A positioner's head tilts by hand through 90 degrees on two fixed steel trunnions, one each side. Design the bearing that goes into each of its cheeks.

The trunnion is 19.9 mm in diameter. The cheek is 8 mm thick with a reamed 24 mm hole, and there are 3 mm between its outer face and the side plate. On the left, a hardened washer, 20 x 36 x 1.5 mm, lies in that gap, and 0.3 mm of end play must remain. The same part serves both sides.

The worst radial load is 2.5 kN, standing still. Movement is slow and rare, in grinding dust, and nobody will oil it often. With two in each machine, we need 600 a year.

Slow, rare movement under a standing load suits a plain flanged bush. I turn it from phosphor bronze, which tolerates poor lubrication against steel.

The gap fixes the flange: 3 less 1.5 for the washer and 0.3 for play leaves 1.2 mm. At 36 mm across, the flange matches the washer.

The body is 24.05 mm outside, a 0.05 mm press in the cheek. It ends 0.5 mm short of the cheek's inner face, so the bush is 8.7 mm long in all. Between its chamfers 7.7 mm bears, and 2.5 kN over 20 x 7.7 mm is 16 MPa.

The bore is made 20 mm. That is 0.1 mm over the trunnion, because pressing in closes it by about half of that. Seat and bore are turned in one chucking, so they run true to each other.

The part in CadQuery (millimetres):

```python
"""Pivot bush."""

import cadquery as cq

LEAD_IN = 0.5
PIVOT_D = 20
BUSH_D = 24
BUSH_FLANGE_D = 36
BUSH_FLANGE_T = 1.2
PRESS = 0.05
CHEEK_T = 8


def half_section(*runs):
    """Runs of (diameter, z), to be revolved about Z."""
    return cq.Workplane("XZ").polyline([(d / 2, z) for run in runs for d, z in run]).close()


def chamfered(d, low, high, edge=LEAD_IN):
    """A diameter with a chamfer at each end; a negative edge gives a bore."""
    return [(d - 2 * edge, low), (d, low + abs(edge)), (d, high - abs(edge)), (d - 2 * edge, high)]


BUSH_L = BUSH_FLANGE_T + CHEEK_T - 0.5
BUSH_OUTSIDE = [(BUSH_FLANGE_D, 0), (BUSH_FLANGE_D, BUSH_FLANGE_T), (BUSH_D + PRESS, BUSH_FLANGE_T), (BUSH_D + PRESS, BUSH_L - LEAD_IN),
                (BUSH_D + PRESS - 2 * LEAD_IN, BUSH_L)]
BUSH_INSIDE = chamfered(PIVOT_D, 0, BUSH_L, -LEAD_IN)

bush = half_section(BUSH_OUTSIDE, BUSH_INSIDE[::-1]).revolve(360, (0, 0), (0, 1))

result = bush
```
